- Ends the swing of a robot arm about its vertical axis if the control fails, and spares the two castings.
- Stands in a reamed 16 mm hole, 24 long and open below, in the aluminium base, 95 mm from the axis. Datum: the seat at the mouth of that hole.
- Struck sideways, from either direction, by a 12 mm wide cast lug whose underside passes 32.5 mm above the seat. Above 38 mm the turning shoulder passes.
- It stands in a pocket, free for 15 mm to each side of its centre and 9.5 mm to front and rear.
- Leaning on it with full drive torque, 137 N m, must leave it straight.
- A full-speed overrun brings about 83 J. The lug should see no more than about 6 kN.
- May be spoilt by such a hit, and must then be replaceable from above.
- Indoors, some damp. 300 a year, plus spares.

Full drive torque gives 137 / 0.095 = 1.44 kN at the head; an overrun brings 83 J. A rigid pin would pass that energy on as a blow, so this one bends. Mild steel S235 from hot-rolled bar has the stretch for it.

The neck tapers from 14 to 9.5 mm over 27 mm, so that it bends along its length and not only at the foot. With the force 33 mm above the foot, 1.44 kN gives about 177 MPa there and much the same halfway up, below the yield of 225 for bar over 16 mm. It bends fully from 225 × 14³/6 / 33 = 3.1 kN. I estimate 18 mm of travel and 5.8 kN at most for 83 J, still to be tested. A radius of 1 mm leads the neck into the collar: in a sharp corner there, a crack could start before the 83 J are spent.

The 15 mm head meets the lug, and gives a grip for drawing out a bent pin. The shank is 0.04 tight and left unplated; an 18 mm collar sets the height. Everything is turned in line, and the rest is zinc plated.

The model, in CadQuery:

```python
"""J1 stop."""

import cadquery as cq

TIGHT = 0.02
STOP_HEAD = (15, 5)
STOP_NECK = (14, 9.5, 27)
STOP_COLLAR = (18, 1.5)
STOP_SHANK = (16, 24)
STOP_CONE = 3
STOP_FOOT_R = 1  # between neck and collar, so that no crack starts there as the pin bends

LEAD_IN = 0.5

# From its seat in the pocket. A bent pin is drawn out by its head.
(shank, deep), (collar, low), (root, waist, neck), (head, high) = STOP_SHANK, STOP_COLLAR, STOP_NECK, STOP_HEAD
top = low + neck + STOP_CONE + high

shank_r = shank / 2 + TIGHT
collar_r = collar / 2
head_r = head / 2
edge = 0.4 * (collar_r - shank_r)  # the collar's step is too narrow for a full chamfer

# Square outer corners are chamfered.
profile = [
    (0, -deep),
    (shank_r - LEAD_IN, -deep),
    (shank_r, -deep + LEAD_IN),
    (shank_r, 0),
    (collar_r - edge, 0),
    (collar_r, edge),
    (collar_r, low - LEAD_IN),
    (collar_r - LEAD_IN, low),
    (root / 2, low),
    (waist / 2, low + neck),
    (head_r, top - high),
    (head_r, top - LEAD_IN),
    (head_r - LEAD_IN, top),
    (0, top),
]

result = (
    cq.Workplane("XZ")
    .polyline(profile)
    .close()
    .revolve(360, (0, 0), (0, 1))
    .edges("%CIRCLE")
    .filter(lambda e: abs(e.radius() - root / 2) < 0.01 and abs(e.Center().z - low) < 0.01)
    .fillet(STOP_FOOT_R)
)
```
